Steel M16 studs run straight through the laminated yokes of a transformer core and draw a clamping channel against either side, and this part keeps each stud from touching sheets or channels, since stud and frame would otherwise close a loop round half the flux, with about 8 V in it. The stud passes through aligned holes of 22 mm in the sheets, in the board beside them and in both channels, whose outer faces lie 134 to either side of the yoke's middle; washers of 17 bore bear on those faces and must carry the whole clamping force. At one end the washer is steel and earths the stud; at the other a glass-epoxy washer, 40 outside and 3 thick, lies between the channel and the steel washer, as the loop would else close through the nuts in spite of the tube. It works in mineral oil at up to 100 C, is slid in by hand, and is needed 800 times a year.

With only 8 V to hold off, the tube's real task is to survive being pushed through a long stack of sheared sheets. I wind it from paper to a 2 mm wall, which takes scratches from the sheet edges and is at home in hot oil.

The room is 3 mm all round, from a 16 stud to a 22 hole. A tube of 21 outside and 17 bore leaves 0.5 of play on either side of its wall, so it slides into a stack whose holes do not line up perfectly, and the stud slides into it.

Its length matters most. The channels' outer faces are 268 apart, and the tube is 267, so it ends 0.5 inside each face. It thus covers the stud through both channels, where a bare stud could touch the edge of the hole. If it were longer than 268, the washers would squeeze the tube and leave the yoke loose.

The part in FreeCAD (millimetres):

```python
"""Stud tube. Keeps a yoke stud off the sheets and off both clamps. One end lies on z = 0, and the yoke's middle at z = 133.5."""

import FreeCAD as App
import Part
from FreeCAD import Vector

CORE_STEPS = ((250, 35), (230, 60), (200, 83), (170, 98), (130, 112), (90, 121))
CORE_X = CORE_STEPS[-1][1]
CLAMP_T = 10
LINER_T = 3
CLAMP_X = CORE_X + LINER_T
WEB_X = CLAMP_X + CLAMP_T
YOKE_HOLE = 22
SLEEVE_D = YOKE_HOLE - 1
SLEEVE_BORE = 17
SLEEVE_SHORT = 0.5
d = SLEEVE_D
bore = SLEEVE_BORE
h = 2 * (WEB_X - SLEEVE_SHORT)

result = Part.makeCylinder(d / 2, h).cut(Part.makeCylinder(bore / 2, h))
Part.show(result)
```
